- Closes one end of a small air cylinder and holds the screw that stops its swing.
- Datum: the inner face, with x = 0 on the centreline and height 0 level with the output shaft.
- Housing: M4 screws at (±14.25, 13.2) and (±11.25, −15.5); 3 mm dowels at (±12, −3), 2.5 mm proud.
- Face O-ring in the housing, 23 mm outside, round (0, 12).
- Air port insert at (0, 12), pressed in from inside: 9.54 mm body, 11 mm flange 0.6 mm thick. Its outer end stands 4.2 mm from the datum and must lie just below the outer face.
- Stop screw, M5 × 0.8, at (0, −14), reset in service.
- Loads: 1,000 N outwards on the stop screw; 9 bar inside the O-ring.
- Oily workshop air. The two ends must take the same piece; 6,000 a year.

The stop screw decides the material: its thread is reset in service and takes 1,000 N, so the plate is S235 steel. At 4.5 mm thick it leaves the port insert 0.3 mm below the surface. As a beam between the lower screws, 22.5 mm apart, with about 11 mm of net width, it sees 5,625 / 37 ≈ 150 MPa against a yield of 235 MPa.

A quantity of 6,000 pays for a blanking tool. The holes are machined, because the upper ones come within 1.0 mm of the edge and a punch would burst it. The inner side is faced flat for the O-ring.

The outline and holes mirror about the centreline, so one piece fits both ends. The insert's hole is 9.5 mm for a press fit, with an 11.2 mm recess that backs its flange against the air. Dowel sockets are 3.1 mm, so the plate hangs in place while its screws go in. Nickel plating keeps off rust.

CAD program (CadQuery, mm):

```python
"""End plate."""

import math
import cadquery as cq

AXIS_H = 21  # plate's foot to the shaft's axis
MOUTH = 0.3  # chamfer at small holes
M5 = (5, 0.8)
DRILL_POINT = 140
PISTON_Z = 12
STOP_Z = -14  # height of the stop screw
PLATE_T = 4.5  # blanked from strip, and faced on the side that seals
PLATE_HALF = [(0, -AXIS_H, 30), (15.5, -20.3, 3.5), (17.7, 18, 5), (0, 28, 13)]
PLATE_EDGE_R = 1
PLATE_SCREWS = [(side * across, z) for across, z in ((14.25, 13.2), (11.25, -15.5)) for side in (-1, 1)]
PLATE_HOLE_D = 4.3  # ISO 273 fine
DOWELS = [(side * 12, -3) for side in (-1, 1)]  # locate and clock the plate
DOWEL_D = 3
DOWEL_OUT = 2.5
DOWEL_PLAY = 0.1
PORT_FACE_D = 9.5
FLANGE_D, FLANGE_T, FLANGE_PLAY = 11, 0.6, 0.2  # the air presses it onto its seat
DOWEL_SOCKET = DOWEL_OUT + MOUTH


def blind_hole(size, depth):
    """A blind hole below z = 0, with its mouth chamfer and the drill's point."""
    r = size / 2
    point = r / math.tan(math.radians(DRILL_POINT / 2))
    outline = [(0, 0), (r + MOUTH, 0), (r, -MOUTH), (r, -depth), (0, -depth - point)]
    return cq.Workplane("XZ").polyline(outline).close().revolve(360, (0, 0), (0, 1))


def plate_corners():
    """The plate's whole outline, anticlockwise."""
    return PLATE_HALF + [(-x, y, r) for x, y, r in PLATE_HALF[-2:0:-1]]


def corner_arcs(corners):
    """Start and end of the arc that rounds each corner."""
    arcs = []
    for i, (x, y, r) in enumerate(corners):
        corner = cq.Vector(x, y)
        back = (cq.Vector(*corners[i - 1][:2]) - corner).normalized()
        ahead = (cq.Vector(*corners[(i + 1) % len(corners)][:2]) - corner).normalized()
        setback = r / math.tan(back.getAngle(ahead) / 2)
        start, end = corner + back * setback, corner + ahead * setback
        arcs.append(((start.x, start.y), (end.x, end.y)))
    return arcs


arcs, socket = corner_arcs(plate_corners()), blind_hole(DOWEL_D + DOWEL_PLAY, DOWEL_SOCKET)
outline = cq.Workplane("XY").moveTo(*arcs[-1][1])
for start, end in arcs:
    outline = outline.lineTo(*start).tangentArcPoint(end, relative=False)
plate = outline.close().extrude(PLATE_T).faces(">Z").edges().fillet(PLATE_EDGE_R)

plate = (
    plate.copyWorkplane(cq.Workplane("XY", origin=(0, 0, PLATE_T)))
    .pushPoints(PLATE_SCREWS)
    .cskHole(PLATE_HOLE_D, PLATE_HOLE_D + 2 * MOUTH, 90)
    # M5 thread for the stop screw
    .copyWorkplane(cq.Workplane("XY", origin=(0, 0, PLATE_T)))
    .pushPoints([(0, STOP_Z)])
    .cskHole(M5[0], M5[0] + 2 * MOUTH, 90)
)

# From the inner face: seat for the port bush and sockets for the dowels
plate = (
    plate.copyWorkplane(cq.Workplane("YX", origin=(0, PISTON_Z, 0)))
    .pushPoints([(0, 0)])
    .hole(FLANGE_D + FLANGE_PLAY, FLANGE_T)
    .copyWorkplane(cq.Workplane("YX", origin=(0, PISTON_Z, FLANGE_T)))
    .pushPoints([(0, 0)])
    .cskHole(PORT_FACE_D, PORT_FACE_D + 2 * MOUTH, 90)
)
for x, y in DOWELS:
    plate = plate.cut(socket.rotate((0, 0, 0), (1, 0, 0), 180).translate((x, y, 0)))

result = plate
```
